Solenoid valves screw on the side of our pneumatic actuator, but its housing wall is too thin for their ports. This part carries the valve and passes the air on. Heights are from the actuator's base, sideways sizes from its middle.

- Valve side: two G1/8 ports at ±12 mm, height 47 mm, with threads 7.5 mm deep; four M5 threads on 24 mm (sideways) by 32 mm round them, 8 mm deep.
- Housing side: a flat face with 3 mm air holes at -12 mm, height 49 mm, and at +12 mm, height 53 mm. M5 threads lie at ±24 mm, height 60.5 mm.
- The housing bulges out of that face: a 49 mm cylinder, its axis level, at height 35 mm and 23 mm behind the face.
- Room: 20 mm out from the face, and up to height 70 mm.
- 8 bar, no leaks, hosed down.
- Needed: 10,000 a year.

The outline is the same along its whole length, relief for the bulge included, so this is an extruded 6063-T6 bar, sawn to 62 mm, drilled, tapped and anodised.

It is 12 mm thick. The ports are 9 mm deep with a flat floor, and 7 mm wells, 3.5 mm deep from the back, break into them. A flat-bottomed drill or an end mill must finish that floor: the point of a common 118° drill would go 2.6 mm further, and the seal's recess lies only 1.85 mm behind, so the port would break into it and leak. The wells are centred at height 51 mm, so the same well covers an air hole at 49 or at 53 mm.

That height also suits the seals. The relief, 50 mm across, clears the bulge by 0.5 mm and reaches up to 44.8 mm. Each O-ring recess is 11 mm wide and ends at 45.5 mm, which leaves 0.7 mm of land. At port height the recess would run into the relief.

The air pushes on the seals with at most 2 x 95 mm² x 0.8 = 152 N. Two M5 screws hold that, with their heads sunk 6 mm so that the valve sits flat.

The part in CadQuery (millimetres):

```python
"""Air plate."""

import math
import cadquery as cq

M5 = (5, 0.8, 4.2)
G18 = (9.728, 0.907, 8.8)  # G1/8, ISO 228
M5_CLEAR = 5.5
SINK = 0.2  # countersink beyond a thread's major diameter
BODY_W = 46
BODY_H = 70
AXIS_Z = BODY_H / 2
FIX_THREAD = 8
PORT_Z, PORT_PITCH = 47, 24  # VDI/VDE 3845 (NAMUR) G1/8 valve face
PORT_THREAD, PORT_DRILL = 7.5, 9  # G1/8 port of ISO 16030
VALVE_Y, VALVE_Z, VALVE_DRILL = 24, 32, 9.25  # valve fixing holes, VDI/VDE 3845
PLATE_FACE = 35  # valve side, from the bulge's axis
PLATE_T = PLATE_FACE - BODY_W / 2
PLATE_L, PLATE_H, PLATE_SLOPE, PLATE_R = 62, 40, 3, 0.4
RELIEF_D = 50  # clears the bulge
WELL_Z, WELL_D, WELL_DEPTH = 51, 7, 3.5  # opens each port to the back
PLATE_SEAL, PLATE_SEAL_DEPTH = (8, 1.5), 1.15  # O-rings are (bore, cord)
PLATE_SCREW_Y = 48
PLATE_SCREW_Z = 60.5
PLATE_GRIP, PLATE_CBORE = 6, 9.5


def slope(degrees):
    return math.tan(math.radians(degrees))


def tapped_hole(part, grid, thread, depth, drilled):
    """A countersunk, tapped hole at each point of a grid on the part's workplane."""
    return (
        part.rarray(*grid)
        .cskHole(thread[0], thread[0] + 2 * SINK, 90, depth)
        .rarray(*grid)
        .hole(thread[2], drilled)
    )


def plate_blank():
    """The air plate without its holes; the origin lies on its back, level with the ports."""
    back = PLATE_H / 2 + PLATE_T * slope(PLATE_SLOPE)
    relief = (
        cq.Workplane("XZ")
        .center(-BODY_W / 2, AXIS_Z - PORT_Z)
        .circle(RELIEF_D / 2)
        .extrude(PLATE_L, both=True)
    )
    return (
        cq.Workplane("XZ")
        .polyline([(0, -back), (PLATE_T, -PLATE_H / 2), (PLATE_T, PLATE_H / 2), (0, back)])
        .close()
        .extrude(PLATE_L / 2, both=True)
        .cut(relief)
        .edges("|Y")
        .filter(lambda e: abs(e.Center().z) >= PLATE_H / 2 - 0.01)
        .fillet(PLATE_R)
    )


face = cq.Workplane("YZ", origin=(PLATE_T, 0, 0))
back = cq.Workplane(cq.Plane((0, 0, WELL_Z - PORT_Z), (0, -1, 0), (-1, 0, 0)))

plate = plate_blank().copyWorkplane(face)
plate = tapped_hole(plate, (PORT_PITCH, 1, 2, 1), G18, PORT_THREAD, PORT_DRILL)
plate = tapped_hole(plate, (VALVE_Y, VALVE_Z, 2, 2), M5, FIX_THREAD, VALVE_DRILL)
plate = (
    plate.center(0, PLATE_SCREW_Z - PORT_Z)
    .rarray(PLATE_SCREW_Y, 1, 2, 1)
    .cboreHole(M5_CLEAR, PLATE_CBORE, PLATE_T - PLATE_GRIP, PLATE_T)
)
plate = (
    plate.copyWorkplane(back)
    .rarray(PORT_PITCH, 1, 2, 1)
    .cboreHole(WELL_D, PLATE_SEAL[0] + 2 * PLATE_SEAL[1], PLATE_SEAL_DEPTH, WELL_DEPTH)
)

result = plate
```
